The front left arm of a quadcopter is open underneath. This part closes it, clamps the motor and holds that corner off the floor, 30.8 mm below the arm's underside. Datum: the rotor's axis at that underside. The opening is 8.4 mm wide, narrows from 40.5 mm inboard to 5.7 at 50, and ends 68 inboard at the eye of the arm's hinge; its outer end is round, of 8 mm radius about the axis, drawn out to 10.7 outboard. From 16 mm inboard the underside sags, to 0.4 below the datum at 44.5; from there to 49.5 it climbs to 2.9 above, on a ramp that lies 0.7 mm further inboard for each mm toward the nose. The motor, 8 mm across, lies 9 to 25 mm inboard, its axis 5.85 up, against two saddles in the arm, 9.5 and 20 inboard. Bosses for 1.4 mm screws stand 9.7 mm inboard, 5.8 to each side, with faces 2.5 up; 56 mm inboard, 5.2 up; and 9 mm outboard, 3.2 toward the nose, 1.1 up. A spinning shaft head, 2 mm across, comes down to 0.9, a gear's 3.4 mm hub to 1.5, its dish to 3.5. A clip-on guard needs a hook under the round end: 2.6 mm wide, its face 3.9 inboard, with a 1 mm lip toward the body and 1.8 of room above the lip. A landing may put 1.2 N sideways on the foot. Yearly need: 200,000.

Lid, motor clamp and leg become one ABS moulding, 1.1 mm thick over the opening, with 0.1 to 0.2 mm of play at its edge; only its inboard end stops 2 mm short of the eye.

- Two saddles reach up to the motor. The ears beside the outer one end 0.1 mm short of their bosses, so their screws pull the saddles onto the can instead of closing on the bosses first.
- The leg tapers from 9.2 to 5 mm and is hollow with walls of about 1 mm, which keeps it light and lets it cool evenly. The landing load gives 1.2 × 31 = 37 N mm at its root, under 1 MPa on that tube.
- The thin lid would flex round the leg. Two ribs, which end 2.9 mm up, run past it under the gear's dish, and the outboard screw ties it down.
- A pocket 3 mm across leaves 0.5 mm round the shaft's head, over a hollow stub.
- The inboard screw's head sits in a cup.

The leg and its core draw straight down and up, and through a window in the lid the upper half forms the top of the guard hook's lip, so two mould halves are enough.

The model, in build123d:

```python
"""Front left cover."""

import math
from collections import namedtuple
from functools import cache
from build123d import *

WALL = 1.0
RIB = 1.0
SHELL_RIB = 1.2
DRAFT = 1.0
RIB_DRAFT = 0.6
PLAY = 0.1
SMALL_SCREW, LARGE_SCREW = 1.4, 1.7  # tapping screws
CLEAR = {SMALL_SCREW: 1.6, LARGE_SCREW: 1.9}
HEAD_ROOM = {SMALL_SCREW: 2.9, LARGE_SCREW: 3.5}
ARM_L = 71
FRONT_Z = 30.8
ARM_W = 10.4
ARM_BASE = -1
COVER_T = 1.1
Arm = namedtuple("Arm", "low top ramp step root_edge edge belly")
REAR_ARM = Arm(3.8, 10.8, (-46, -52.5, 0), (-45, -54, 0), 1.2, 1.2, 0)
FRONT_ARM = Arm(2.9, 9.7, (-44.5, -49.5, 0.7), (-44, -55, 0.45), 1.5, 2.3, 0.4)
ARMS = {-1: REAR_ARM, 1: FRONT_ARM}
BELLY_X, BELLY_ROUND = -16, 6  # where the sag begins, and its radius into the ramp
POD_R = 9
POD_H = 14.2
LEDGE_X = 4.6
LEDGE_R = 7.2
EAR_X = -9.7
EAR_Y = 5.8
EAR_D = 3.5
EAR_LOW = 0.8
EAR_TOP = 2.5
ROOT_SCREW_X, CUP_DEPTH = -56, 1.3
ROOT_WALL, ROOT_TAPER = 2.3, (-37, -50)  # the side walls thicken toward the eye
EYE_LAND = 5.9
WIRE_R = 3.6
COVER_L = ARM_L - WIRE_R - 1.5  # the cover ends short of the eye
STUB_D, STUB_L, HOOK_X, HOOK_W = 4.2, 2.8, -3.9, 2.6  # under the pod
LEG_X, FOOT_X, LEG_D, FOOT_D = 3.7, 3.2, 9.2, 5
LEG_EAR, LEG_RIB, LEG_RIB_TOP = (9, 3.2), ((-8.5, 3.2), (6.5, 4.6)), 2.9  # a fourth screw and two ribs brace the leg
MOTOR_D = 8
MOTOR_L = 16
MOTOR_X = -9
MOTOR_Z = 5.85
SADDLE_X = (-9.5, -20)
SADDLE_TOP = 3.6
CLAMP_GAP = 0.1
CROWN_LOW = 1.5
SHAFT_HEAD_D = 2
SHAFT_HEAD_H = 0.6


def lean(height, draft=DRAFT):
    return abs(height) * math.tan(math.radians(draft))


def polar(r, angle):
    return r * math.cos(math.radians(angle)), r * math.sin(math.radians(angle))


def inset(points, by):
    """A polygon with each side moved inward."""
    sides = list(zip(points, [*points[1:], points[0]]))
    way = math.copysign(1, sum(a[0] * b[1] - a[1] * b[0] for a, b in sides))
    normals = [(way * (a[1] - b[1]) / math.dist(a, b), way * (b[0] - a[0]) / math.dist(a, b)) for a, b in sides]
    corners = zip(points, [normals[-1], *normals], normals)
    return [tuple(p[i] + by * (m[i] + n[i]) / (1 + m[0] * n[0] + m[1] * n[1]) for i in (0, 1)) for p, m, n in corners]


def prism(points, z0, z1, draft=0.0):
    """A polygon drawn at z0 and extruded to z1; a positive draft narrows it on the way."""
    near, far = [(*p, z0) for p in points], [(*p, z1) for p in inset(points, lean(z1 - z0, draft))]
    loops = [near, far, *([near[k - 1], near[k], far[k], far[k - 1]] for k in range(len(points)))]
    return Solid(Shell([Face(Wire.make_polygon(loop)) for loop in loops])).fix()


def pad(x0, x1, y0, y1, z0, z1, draft=0.0):
    return prism([(x0, y0), (x1, y0), (x1, y1), (x0, y1)], z0, z1, draft)


def pin(at, d, z0, z1, draft=0.0):
    """A round boss, peg or hole, d across at z0; a positive draft narrows it toward z1."""
    base, h = Plane((*at, z0), x_dir=(1, 0, 0), z_dir=(0, 0, z1 - z0)), abs(z1 - z0)
    return Solid.make_cone(d / 2, d / 2 - lean(h, draft), h, base) if draft else Solid.make_cylinder(d / 2, h, base)


def rod(a, b, d):
    return Solid.make_cylinder(d / 2, math.dist(a, b), Plane(a, z_dir=Vector(b) - Vector(a)))


def below_arm(shape, rise=0.0):
    """All that lies under the arm's stepped lower edge."""
    (start, end, skew), sag, half = shape.ramp, shape.belly, 30
    shift = rise * math.tan(math.atan2((shape.low + sag) * math.hypot(1, skew), start - end) / 2) * math.hypot(1, skew)
    foot, level = (start + shift, rise - sag), (BELLY_X, rise)
    with BuildSketch() as side:
        with BuildLine():
            Polyline(foot, (end + shift, shape.low + rise), (-130, shape.low + rise), (-130, -60), (60, -60), (60, rise), level if sag else foot)
            if sag:
                ThreePointArc(level, ((BELLY_X + foot[0]) / 2, rise - 0.85 * sag), foot)
        make_face()
        if sag:
            fillet(side.vertices().sort_by_distance((*foot, 0))[0], BELLY_ROUND - rise)
    return Solid.extrude(Plane.XZ.shift_origin((skew * half, 0, 0)).offset(half) * side.face(), (-2 * skew * half, 2 * half, 0))


def pod_outline(wall):
    """The pod's lower part: the drum, drawn out into a ledge."""
    turn = math.degrees(math.acos((POD_R - LEDGE_R) / LEDGE_X))
    a, b = polar(POD_R - wall, turn), polar(LEDGE_R - wall, turn)
    with BuildSketch() as outline:
        with BuildLine():
            ThreePointArc(a, (wall - POD_R, 0), (a[0], -a[1]))
            Line((a[0], -a[1]), (LEDGE_X + b[0], -b[1]))
            ThreePointArc((LEDGE_X + b[0], -b[1]), (LEDGE_X + LEDGE_R - wall, 0), (LEDGE_X + b[0], b[1]))
            Line((LEDGE_X + b[0], b[1]), a)
        make_face()
    return outline.sketch


def saddles(half, z0, z1, draft):
    """Two ribs, cut to the motor's 8 mm can; the front one lies between the ear screws."""
    can = rod((MOTOR_X + 2, 0, MOTOR_Z), (MOTOR_X - MOTOR_L, 0, MOTOR_Z), MOTOR_D)
    return [pad(x - SHELL_RIB / 2, x + SHELL_RIB / 2, -half, half, z0, z1, draft) - can for x in SADDLE_X]


def root_walls(gap=0.0):
    """The solid eye and the thick walls of the root, round the leads' channel."""
    start, end = ROOT_TAPER
    side = [(start, ARM_W / 2 - WALL / 2), (end, ARM_W / 2 - ROOT_WALL), (EYE_LAND / 2 - ARM_L, ARM_W / 2 - ROOT_WALL)]
    channel = inset(side + [(x, -y) for x, y in side[::-1]], gap)
    return pad(-ARM_L - ARM_W, start - WALL, -ARM_W, ARM_W, ARM_BASE, POD_H) - prism(channel, ARM_BASE, POD_H, 0 if gap else DRAFT)


def leg_body(wall=0.0):
    with BuildPart() as leg:
        for x, z, d in ((FOOT_X, wall - FRONT_Z, FOOT_D), (LEG_X, WALL / 2 + wall, LEG_D)):
            with BuildSketch(Plane.XY.offset(z)), Locations((x, 0)):
                Circle(d / 2 - wall)
        loft()
        fillet(leg.edges().group_by(Axis.Z)[0], 1.3 - wall)
    return leg.part


def stub_body(wall=0.0):
    with BuildPart() as stub:
        add(pin((0, 0), STUB_D - 2 * wall, wall - STUB_L, WALL / 2 + wall))
        fillet(stub.edges().group_by(Axis.Z)[0], 1.2 - wall)
    return stub.part


def hook_window():
    return pad(HOOK_X - 1.2, HOOK_X, -HOOK_W / 2 - PLAY, HOOK_W / 2 + PLAY, RIB - STUB_L, WALL + 1)


@cache
def arm_cover(end):
    shape, edge = ARMS[end], WALL + 1.5 * PLAY
    with BuildPart() as cover:
        with BuildSketch(Plane.XY.offset(ARM_BASE)):
            add(pod_outline(edge))
            Rectangle(COVER_L, ARM_W - 2 * edge, align=(Align.MAX, Align.CENTER))
        extrude(amount=shape.top - ARM_BASE)
        add(below_arm(shape, COVER_T), mode=Mode.INTERSECT)
        add([below_arm(shape), root_walls(2.5 * PLAY)], mode=Mode.SUBTRACT)
        # ears and cup for three screws
        for side in (-1, 1):
            add([pin((EAR_X, side * EAR_Y), EAR_D, EAR_LOW, EAR_TOP - CLAMP_GAP), pad(EAR_X - EAR_D / 2, EAR_X + EAR_D / 2, side * 3, side * EAR_Y, EAR_LOW, EAR_TOP - CLAMP_GAP)])
            add(pin((EAR_X, side * EAR_Y), CLEAR[SMALL_SCREW], 0, EAR_TOP), mode=Mode.SUBTRACT)
        add(pin((ROOT_SCREW_X, 0), HEAD_ROOM[SMALL_SCREW] + 2 * RIB, shape.low, shape.low + CUP_DEPTH + WALL))
        add([pin((ROOT_SCREW_X, 0), HEAD_ROOM[SMALL_SCREW], 0, shape.low + CUP_DEPTH), pin((ROOT_SCREW_X, 0), CLEAR[SMALL_SCREW], 0, shape.top)], mode=Mode.SUBTRACT)
        # saddles that face the arm's, and clamp the motor
        add(saddles(MOTOR_D / 2 - 2 * PLAY, COVER_T / 2, SADDLE_TOP, RIB_DRAFT))
        # stub under the shaft's head, hook for the guard, and the front arm's leg with its ribs and ear
        add([stub_body(), pad(HOOK_X, HOOK_X + RIB, -HOOK_W / 2, HOOK_W / 2, -STUB_L, 0), pad(HOOK_X - 1, HOOK_X, -HOOK_W / 2, HOOK_W / 2, -STUB_L, RIB - STUB_L)])
        if end > 0:
            for side in (-1, 1):
                add(prism([(x, side * (y + way * SHELL_RIB / 2)) for way in (1, -1) for x, y in LEG_RIB[::way]], COVER_T, LEG_RIB_TOP))
            add([leg_body(), pin(LEG_EAR, EAR_D - PLAY, 0, COVER_T)])
            add([leg_body(WALL), pin(LEG_EAR, CLEAR[SMALL_SCREW], 0, COVER_T)], mode=Mode.SUBTRACT)
        add([stub_body(RIB), pin((0, 0), SHAFT_HEAD_D + 1, CROWN_LOW - SHAFT_HEAD_H - 0.3, CROWN_LOW), hook_window()], mode=Mode.SUBTRACT)
    return cover.part


part = arm_cover(1)

with BuildPart() as twin:
    add(mirror(part, Plane.XZ, mode=Mode.PRIVATE))

result = twin.part
```
